Holder for the battery plug and USB-C socket at a quadcopter's tail; 2,000 a year. Datum: aircraft centre on the ground, y rearward, x left, z up, in mm.

- Top plate, z 30 to 33: two M2 screws from above at (±5.7, 47.5), and a window round (0, 39.8), about 21 wide and 10 long. The plate's tail ends at y 50.2.
- Duct deck below, at z 16.2. At y 65 a window leaves it open within x ±3.7, and the propellers' inlets curve down from x ±4.8.
- Duct's tower in front: it reaches back to y 36 at z 18, and to y 34 at z 29.
- XT60 plug, 15.7 x 8.2 x 16: mouth centred at (0, 69.6, 43.4), leaning back 30°. Each broad face has a recess 10 wide and 0.5 deep, 10.5 to 14.5 below the mouth.
- USB board 13 x 7 x 1, top face at z 23, y 39.8. Its 8.9 x 3.2 shell points up through the window.
- Two 2.8 leads run from the plug forward along x 12 to 15, z 22.
- Propellers turn about (±46.3, 46.3): keep 40.5 radius free below z 18.6.
- Pull on the plug: 50 N along its axis.
- Plug and socket must be replaceable.

Both connectors should go in without screws and survive being yanked, so I use a soft piece that grips: moulded TPU. The plug's seat is 0.15 to 0.25 undersize a side, and a rib on each broad face snaps into the plug's recess against the 50 N pull. The USB board snaps up over two beads, and its shell rises through a boss that fills the plate's window.

The M2 screws need metal. Brass inserts go in from below, in 2.9 holes with room for a flange underneath, so a tipping load bears on the flange and not only on the knurl.

The column leans back with the plug and runs into a body under the plate. A hood on the left, out to x 18.4, covers the leads. Behind y 50.5, though, its pocket is open below, and there the leads cross over the blade tips, only about 1 mm above the propellers' room: a slack lead could drop into a blade and short the battery. So both leads are pressed up to the pocket's roof at z 23.5 and wrapped in a bead of neutral-cure silicone, 5 wide, which cures before the tail goes onto the aircraft. Silicone can peel from TPU, so the bead also fills a 2.5 hole in the roof between the leads and heads over on top, where it can be seen. With 1 mm of silicone under the 2.8 leads it reaches down to z 19.7, 1.1 above the propellers' room. To replace the plug, the bead is cut out and laid anew. Only a thin heel at the rear stands on the deck, on two strips about 1 mm wide between the window and the inlets, so I count on the screws and not on the heel when a battery is pushed in; the rest of the underside stays at z 18.6 or higher, clear of the blades.

CAD program (build123d, mm):

```python
"""Tail block."""

import math
from build123d import *

MOTOR = 46.3  # each rotor's axis from both centre lines
PLATE_Z = 30
PLATE_T = 3
TOP_Z = PLATE_Z + PLATE_T
DRAFT = math.tan(math.radians(1))
GRIP = 0.15  # a side, by which a soft piece squeezes what it holds
DECK_Z = 16.2
TAIL_SCREW, TAIL_HALF, TAIL_FRONT = (5.7, 47.5), 9.5, 36.6
WELL_Y, TAIL_HEEL = (58, 64.7), 66  # the leads drop through a well under the plug
PLUG_AT, PLUG_LEAN, PLUG_PROUD = (69.6, 43.4), 30, 4.3
PLUG_LEAD_IN = (0.4, 0.6)  # width and depth of the bevel in the seat's mouth
XT60, XT60_RECESS = (15.7, 8.2, 16), (10, 0.5, 10.5, 14.5)  # the plug's body; width, depth, start and end of the finger recess in each face
USB_Y, USB_Z, USB_C, USB_BOARD = 39.8, 23, (8.9, 3.2), (13, 7, 1)  # USB-C shell
INSERT_D, INSERT_L, INSERT_FLANGE = 3.2, 4, (5, 0.5)
BLADE_ROOM_R, BLADE_ROOM_Z = 40.5, 18.6  # kept free round each rotor: arm and blades rise under thrust
HOOD = (18.4, 34, 61.5, BLADE_ROOM_Z, 26)  # over the battery leads: outer x, y from and to, z from and to
LEAD_KEY = (11.2, 54.8)  # a hole between the leads, in the roof of the hood's pocket
UP, RIGHT = (0, 0, 1), (1, 0, 0)
LOW = (Align.CENTER, Align.CENTER, Align.MIN)
HIGH = (Align.CENTER, Align.CENTER, Align.MAX)


def path(start, *steps):
    """A face within lines and arcs: a step is a point, or (a point on the arc, its end)."""
    edges, here = [], start
    for step in steps:
        arc = isinstance(step[0], tuple)
        end = step[1] if arc else step
        if math.dist(here, end) > 1e-6:
            edges.append(Edge.make_three_point_arc(here, *step) if arc else Edge.make_line(here, end))
        here = end
    if math.dist(here, start) > 1e-6:
        edges.append(Edge.make_line(here, start))
    face = Face(Wire(edges))
    return face if face.normal_at().Z > 0 else -face


def outline(corners):
    """A face within corners (x, y) or (x, y, radius)."""
    steps = []
    for before, corner, after in zip(corners[-1:] + corners[:-1], corners, corners[1:] + corners[:1]):
        if len(corner) == 2:
            steps.append(corner)
            continue
        p = Vector(*corner[:2])
        a, b = (Vector(*before[:2]) - p).normalized(), (Vector(*after[:2]) - p).normalized()
        half, r = math.acos(a.dot(b)) / 2, corner[2]
        first, mid, last = (tuple(v)[:2] for v in (p + a * (r / math.tan(half)), p + (a + b).normalized() * (r / math.sin(half) - r), p + b * (r / math.tan(half))))
        steps += [first, (mid, last)]
    return path(*steps)


def both_sides(half):
    """Corners of the +x half, completed by their mirror image."""
    return half + [(-c[0], *c[1:]) for c in reversed(half) if c[0]]


def grown(face, by):
    return Face(face.outer_wire().offset_2d(by))


def level(z):
    return Plane.XY.offset(z)


PLATE_TAIL = [(15, 39.3, 1.5), (7.4, 50.2, 2), (4.2, 50.2, 1.6), (2.2, 47.2, 1.5)]
USB_WINDOW = both_sides([(0, 34.2, 2), (8.8, 36.4, 1.5), (10.7, 39.5, 1.5), (7.5, 44.5, 1.5)])


def wedge(half, z, way):
    """A slab about x = 0 that is half wide a side at z; it grows upward by the mould's draft if way is 1, and narrows if it is -1."""
    return Solid.extrude(Plane.XZ.offset(-100) * outline(both_sides([(half + way * DRAFT * (k - z), k) for k in (0, 70)])), (0, -200, 0))


PLUG_PLANE = Plane((0, *PLUG_AT), x_dir=RIGHT, z_dir=(0, math.sin(math.radians(PLUG_LEAN)), math.cos(math.radians(PLUG_LEAN))))


def xt60_plan(grow=0.0):
    w, h, cut = XT60[0] / 2 + grow, XT60[1] / 2 + grow, 2.6 + 0.6 * grow
    return outline([(-w, -h), (w - cut, -h), (w, cut - h), (w, h - cut), (w - cut, h), (-w, h)])


COLUMN = [(-TAIL_HALF - 1, -6), (TAIL_HALF - 3, -6, 2), (TAIL_HALF + 1, -2), (TAIL_HALF + 1, 7.8), (-TAIL_HALF - 1, 7.8)]
TAIL_INSERTS = [(s * TAIL_SCREW[0], TAIL_SCREW[1]) for s in (1, -1)]


def plug_seat():
    """Grips the plug all round, and a rib on each face snaps into its recess."""
    width, depth, start, end = XT60_RECESS
    with BuildPart() as seat:
        sections = ((XT60[2], -GRIP - 0.1), (PLUG_PROUD + PLUG_LEAD_IN[1], -GRIP), (PLUG_PROUD, PLUG_LEAD_IN[0] - GRIP))
        loft([PLUG_PLANE.offset(-below) * xt60_plan(grow) for below, grow in sections], ruled=True)
        rib = outline([(XT60[1] / 2, 0.1 - end), (XT60[1] / 2 - depth, 0.1 - end), (XT60[1] / 2 - depth, -0.6 - start), (XT60[1] / 2, -0.1 - start)])
        for turn in (0, 180):
            extrude(PLUG_PLANE.location * Rot(0, 0, turn) * (Plane.YZ * rib), width / 2 - 0.5, both=True, mode=Mode.SUBTRACT)
    return seat.part


def plug_well():
    with BuildPart() as well:
        extrude(level(DECK_Z - 1) * outline(both_sides([(XT60[0] / 2 + 0.1, y) for y in WELL_Y])), 30, dir=UP, taper=1)
    return well.part


def hood_tunnel():
    out, near, _, low, high = HOOD
    with BuildPart() as tunnel:
        with BuildSketch(Plane.XZ.offset(1 - near)):
            add(outline([(9.9, low + 1.1, 1), (out - 1.1, low + 1.1, 1), (out - 1.1, high - 1.1, 2.3), (9.9, high - 1.1, 1)]))
        extrude(amount=-20, taper=0.6)
    return tunnel.part


def tail_rooms():
    """Open below, for the leads, the USB board and the inserts' flanges."""
    out, _, far, _, _ = HOOD
    half, ledge = USB_BOARD[0] / 2, USB_Z - USB_BOARD[2]
    with BuildPart() as rooms:
        for plan, top in ((both_sides([(half + 0.2, TAIL_FRONT - 1), (half + 0.2, far - 1.3)]), USB_Z), (both_sides([(half + 0.2, 51.5), (half + 0.2, far - 1.3)]), 27),
                          ([(0, 50.5), (out - 1.3, 50.5), (out - 1.3, far - 1.3, 6.7), (0, far - 1.3)], 23.5)):
            extrude(level(DECK_Z - 1) * outline(plan), top - DECK_Z + 1, dir=UP, taper=1)
        add(plug_well().split(PLUG_PLANE.offset(-XT60[2]), Keep.BOTTOM))
        with Locations(*[(x, y, DECK_Z - 1) for x, y in TAIL_INSERTS]):
            Cone(INSERT_FLANGE[0] / 2 + 0.25, INSERT_FLANGE[0] / 2 + 0.1, PLATE_Z - INSERT_L - DECK_Z + 1, align=LOW)
        for s in (1, -1):  # the USB board snaps over these beads
            bead = outline([(s * (half + 0.3), ledge), (s * (half - 0.5), ledge), (s * (half - 0.5), ledge - 0.6), (s * (half + 0.3), ledge - 2)])
            extrude(Plane.XZ.offset(-USB_Y) * bead, USB_BOARD[1] / 2 - 0.5, both=True, mode=Mode.SUBTRACT)
    return rooms.part


out, near, far, low, high = HOOD
with BuildPart() as block:
    # Column round the plug, leaning back, on a body that reaches under the plate
    extrude(PLUG_PLANE.offset(-PLUG_PROUD) * outline(COLUMN), -34)
    split(bisect_by=level(DECK_Z))
    with BuildSketch(Plane.XZ.offset(-TAIL_FRONT)):
        add(outline(both_sides([(TAIL_HALF + 1, DECK_Z), (TAIL_HALF + 1, PLATE_Z), (TAIL_HALF, PLATE_Z), (7, TOP_Z)])))
    extrude(amount=TAIL_FRONT - TAIL_HEEL)
    draft([f for f in block.faces().filter_by(Axis.Y) if f.center().Y > TAIL_HEEL - 0.1], level(low), 1)
    add(wedge(TAIL_HALF - 0.05, PLATE_Z, -1), mode=Mode.INTERSECT)
    with BuildSketch(level(PLATE_Z)):
        add(grown(outline(both_sides([(20, 30), (20, 39.3), *PLATE_TAIL])), 0.15))
    extrude(amount=PLATE_T, mode=Mode.SUBTRACT)
    # The USB socket's boss fills the plate's window
    with BuildPart():
        boss = grown(outline(USB_WINDOW), -0.35)
        loft([level(low) * grown(boss, (TOP_Z - low) * DRAFT), level(TOP_Z) * boss], ruled=True)
        with Locations((0, TAIL_FRONT, PLATE_Z - 1)):
            Box(30, 10, 20, align=(Align.CENTER, Align.MAX, Align.MAX), mode=Mode.SUBTRACT)
    # Hood over the battery leads
    with BuildPart() as hood:
        extrude(level(low) * outline([(TAIL_HALF - 2, near), (out, near), (out, far, 8), (TAIL_HALF - 2, far)]), high - low, dir=UP)
        draft(hood.faces().sort_by(Axis.Z)[1:-1], level(low), 1)
        fillet([e for e in hood.edges().group_by(Axis.Z)[-1] if e.center().X > TAIL_HALF - 1 and e.center().Y > near + 1], 3.5)
    # Only the heel stands on the deck, clear of the blades
    with Locations((0, WELL_Y[1] - 0.3, low)):
        Box(40, 40, 5, align=(Align.CENTER, Align.MAX, Align.MAX), mode=Mode.SUBTRACT)
    with Locations((MOTOR, MOTOR, BLADE_ROOM_Z), (-MOTOR, MOTOR, BLADE_ROOM_Z)):
        Cylinder(BLADE_ROOM_R, 5, align=HIGH, mode=Mode.SUBTRACT)
    add([tail_rooms(), hood_tunnel(), plug_seat()], mode=Mode.SUBTRACT)
    # The silicone round the leads fills this hole and heads over on top, so they can't drop into the blades
    with Locations((*LEAD_KEY, 23)):
        Cone(1.3, 1.2, 4, align=LOW, mode=Mode.SUBTRACT)
    with BuildSketch(level(USB_Z)):
        with Locations((0, USB_Y)):
            RectangleRounded(USB_C[0] - 2 * GRIP, USB_C[1] - 2 * GRIP, 1.1)
    extrude(amount=TOP_Z - USB_Z, taper=-0.6, mode=Mode.SUBTRACT)
    with Locations(*[(x, y, PLATE_Z) for x, y in TAIL_INSERTS]):
        Cylinder(INSERT_D / 2 - GRIP, INSERT_L, align=HIGH, mode=Mode.SUBTRACT)

result = block.part
```
